- Job: the side walls of a small computer case on an inspection drone. It carries the case on soft dampers and spreads the computer's 2.5 W.
- Datum: centre of the deck plate's top face; z up, y aft.
- Dampers: six, at (±14.4, ±66.5) and (0, ±74.8). Each grips a 1.5 mm sheet in a 5.6 mm hole, underside at z = 6.8.
- Floor plate below z = 3 and lid above z = 16, each held by four M2 screws at (±10, ±59.4).
- Two boards stand on the floor before the walls are lowered over them: up to 32 mm wide, undersides at z = 7, between y = -54 and 54.
- Service sockets face +x at y = -19 and 29.5, z = 10. The plug is 10.6 x 8.5 mm.
- Room: fixed brackets at x = ±22. Ahead of y = -67, stay below z = 13.
- Load: 130 N in a hard landing, over the six dampers.
- 60 a year.

The walls must hold a floor, a lid and six dampers in line and also conduct heat, so I mill them in one piece from 6061-T6. A folded sheet frame would need its tabs and screw bosses joined on.

The frame is 40.5 mm wide, which leaves 1.75 mm to the brackets on each side. Its walls are 1.5 mm thick and 13 mm high. Such a long thin wall is weak sideways, so a rib 1.8 mm wide and 2 mm high runs along the inside of each foot. The ribs leave 33.9 mm between them, so the 32 mm boards pass with 0.95 mm a side.

Four bosses take M2 threads from both ends, 5.5 mm deep, with 2 mm left solid between. The damper tabs are 1.5 mm thick to suit the dampers' grooves, and slotted bars tie the three rings at each end together.

The two ports are 19 x 9 mm. They start 0.5 mm above the rib, so it runs on unbroken. Corners inside the walls have a radius of at least 1.7 mm, for a 3 mm cutter.

The model, in CadQuery:

```python
"""Case frame."""

import math
import cadquery as cq

DAMPER_H = 6.8
DAMPER_NECK = 5.6
DAMPER_X, DAMPER_STEP = 14.4, 8.3  # the outer two of a group, and how far the middle one stands off their line
CASE_DAMPER_Y = 66.5
TAB_T, RING_R, LATTICE_W, LATTICE_GAP = 1.5, 4.2, 4.2, 1.6
TAB_HALF, TAB_HOLE, TAB_HOLE_D = 4, (15.9, 60.8), 2.4
CASE_W, CASE_APEX, CASE_END, SLANT = 20.25, 67.7, 66.25, 30  # half width, and where the slanted ends would meet
CASE_BASE = 3
CASE_SEAM = 16
CASE_WALL = 1.5
CASE_SCREW, CASE_BOSS = (10, 59.4), 2.6
CASE_RIB, CASE_RIB_H = 1.8, 2  # inside, along the foot of each long wall; the boards pass between the two
PORTS = (-19, 29.5)
PORT_L = 19
PORT_H = 9
PORT_Z = 10
CASE_THREAD = 5.5
CORNERS = [(1, 1), (-1, 1), (-1, -1), (1, -1)]  # rear left, rear right, front right, front left


def fourfold(x, y):
    return [(sx * x, sy * y) for sx, sy in CORNERS]


CASE_DAMPERS = [*fourfold(DAMPER_X, CASE_DAMPER_Y), (0, CASE_DAMPER_Y + DAMPER_STEP), (0, -CASE_DAMPER_Y - DAMPER_STEP)]


def level(z):
    return cq.Workplane("XY", origin=(0, 0, z))


def holes(points, z, d, depth):
    """Cylinders to cut, from z up by depth."""
    return level(z).pushPoints(points).circle(d / 2).extrude(depth)


def case_outline(z, height, inset=0, radius=1):
    half, apex, end = CASE_W - inset, CASE_APEX - inset / math.cos(math.radians(SLANT)), CASE_END - inset
    slope = math.tan(math.radians(SLANT))
    tip, shoulder = (apex - end) / slope, apex - half * slope
    points = [
        (tip, end), (half, shoulder), (half, -shoulder), (tip, -end),
        (-tip, -end), (-half, -shoulder), (-half, shoulder), (-tip, end),
    ]
    return level(z).polyline(points).close().extrude(height).edges("|Z").fillet(radius)


def case_room(z, height, rib=0):
    room = case_outline(z, height, CASE_WALL, 2)
    if rib:
        room = room.intersect(level(z).rect(2 * (CASE_W - CASE_WALL - rib), 2 * CASE_END).extrude(height))
    room = room.cut(holes(fourfold(*CASE_SCREW), z, 2 * CASE_BOSS, height))
    apex = CASE_APEX - CASE_WALL / math.cos(math.radians(SLANT))
    slope = math.tan(math.radians(SLANT))

    def sharp(edge):
        """Where a boss or a rib meets the slanted wall."""
        x, y = abs(edge.Center().x), abs(edge.Center().y)
        return 3 < x < 17 and abs(y + x * slope - apex) < 0.01

    return room.edges("|Z").filter(sharp).fillet(1.7)


# tabs and damper lattices
tabs = case_outline(DAMPER_H, TAB_T)
tabs = tabs.union(level(DAMPER_H).pushPoints(fourfold(DAMPER_X, CASE_DAMPER_Y - 6)).rect(2 * TAB_HALF, 12).extrude(TAB_T))
tabs = tabs.union(holes(CASE_DAMPERS, DAMPER_H, 2 * RING_R, TAB_T))
way = math.hypot(DAMPER_X, DAMPER_STEP)
for sx, sy in CORNERS:
    angle = math.degrees(math.atan2(-sy * DAMPER_STEP, sx * DAMPER_X))
    middle = level(DAMPER_H).center(sx * DAMPER_X / 2, sy * (CASE_DAMPER_Y + DAMPER_STEP / 2))
    bar = middle.slot2D(way + LATTICE_W, LATTICE_W, angle).extrude(TAB_T)
    slot = (
        level(DAMPER_H)
        .center(sx * DAMPER_X / 2, sy * (CASE_DAMPER_Y + DAMPER_STEP / 2))
        .slot2D(way - 2 * (RING_R + 1) + LATTICE_GAP, LATTICE_GAP, angle)
        .extrude(TAB_T)
    )
    tabs = tabs.union(bar).cut(slot)
tabs = (
    tabs.edges("|Z")
    .filter(lambda e: abs(abs(e.Center().x) - DAMPER_X + TAB_HALF) < 0.01 and abs(e.Center().y) < CASE_DAMPER_Y - 3)
    .fillet(1.3)
)
tabs = tabs.cut(holes(fourfold(*TAB_HOLE), DAMPER_H, TAB_HOLE_D, TAB_T))

ports = (
    cq.Workplane("YZ", origin=(CASE_W, 0, 0))
    .pushPoints([(y, PORT_Z) for y in PORTS])
    .rect(PORT_L, PORT_H)
    .extrude(-2 * CASE_WALL)
    .edges("|X")
    .fillet(1.7)
)

frame = (
    case_outline(CASE_BASE, CASE_SEAM - CASE_BASE)
    .union(tabs)
    .cut(case_room(CASE_BASE + CASE_RIB_H, CASE_SEAM))
    .cut(case_room(CASE_BASE, CASE_RIB_H, CASE_RIB))
    .cut(holes(CASE_DAMPERS, 0, DAMPER_NECK, CASE_SEAM))
    .cut(holes(fourfold(*CASE_SCREW), CASE_SEAM - CASE_THREAD, 2, CASE_THREAD))
    .cut(holes(fourfold(*CASE_SCREW), CASE_BASE, 2, CASE_THREAD))
    .cut(ports)
)

result = frame
```
